A ceramic sleeve, 20 mm in diameter and 50 mm long, is a pump's plunger. Your part goes through it and holds it to a brass rod behind. Measured back from the sleeve's front face, the rod begins at 48 mm and has an M6 thread 19 mm deep. The sleeve's bore is 6.4 mm. Its front face has a recess, 9.8 mm wide and 1.2 mm deep, for a rubber sealing washer of 6 × 9 × 1.5 mm, which must be squeezed so that no water creeps down the bore.

The rod pushes the sleeve; your part only pulls it back, against about 0.3 kN of seal drag, but it must keep the ceramic in compression. It works in water at up to 172 bar and 60 °C. Ahead of the sleeve there's 5.5 mm of room over a 16 mm diameter. We use 24,000 a year.

The job is a long screw with a sealing head, and at 24,000 a year cold heading makes it with almost no waste. Stainless 304 suits the water and heads well.

The shank is 65 mm long, so 17 mm grips the brass and 2 mm of thread depth stays free. The thread is rolled over the last 24 mm only. It ends well before the head, so there is no notch or undercut there. Seal drag of 0.3 kN puts only 15 MPa on the M6 core, which leaves the rest for clamping.

A flange 13 mm wide bridges the recess and lands on the ceramic. The metal therefore sets the clamping, and the rubber washer is squeezed by just 0.3 mm. On the flange stands a 10 mm hexagon for an ordinary socket. The whole head is 4.7 mm high, inside the 5.5 mm available.

The part in CadQuery (millimetres):

```python
"""Plunger retainer."""

import math
import cadquery as cq

M6 = (6, 1, 5)
STUD_L = 65
STUD_AF, STUD_FLANGE, STUD_RIM, STUD_HEAD = 10, 13, 1.2, 4.7


def hexagon(af, z0, z1):
    """A hexagon head, its top corners turned off."""
    r = 0.49 * af
    turned = (
        cq.Workplane("XZ")
        .polyline([(0, z0), (r + af / 5, z0), (r + af / 5, z1 - af / 10), (r, z1), (0, z1)])
        .close()
        .revolve(360, (0, 0), (0, 1))
    )
    return (
        cq.Workplane("XY", origin=(0, 0, z0))
        .polygon(6, af / math.cos(math.radians(30)))
        .extrude(z1 - z0)
        .intersect(turned)
    )


stud = cq.Workplane("XY").circle(M6[0] / 2).extrude(-STUD_L)
flange = cq.Workplane("XY").circle(STUD_FLANGE / 2).extrude(STUD_RIM)

result = stud.union(flange).union(hexagon(STUD_AF, STUD_RIM, STUD_HEAD))
```
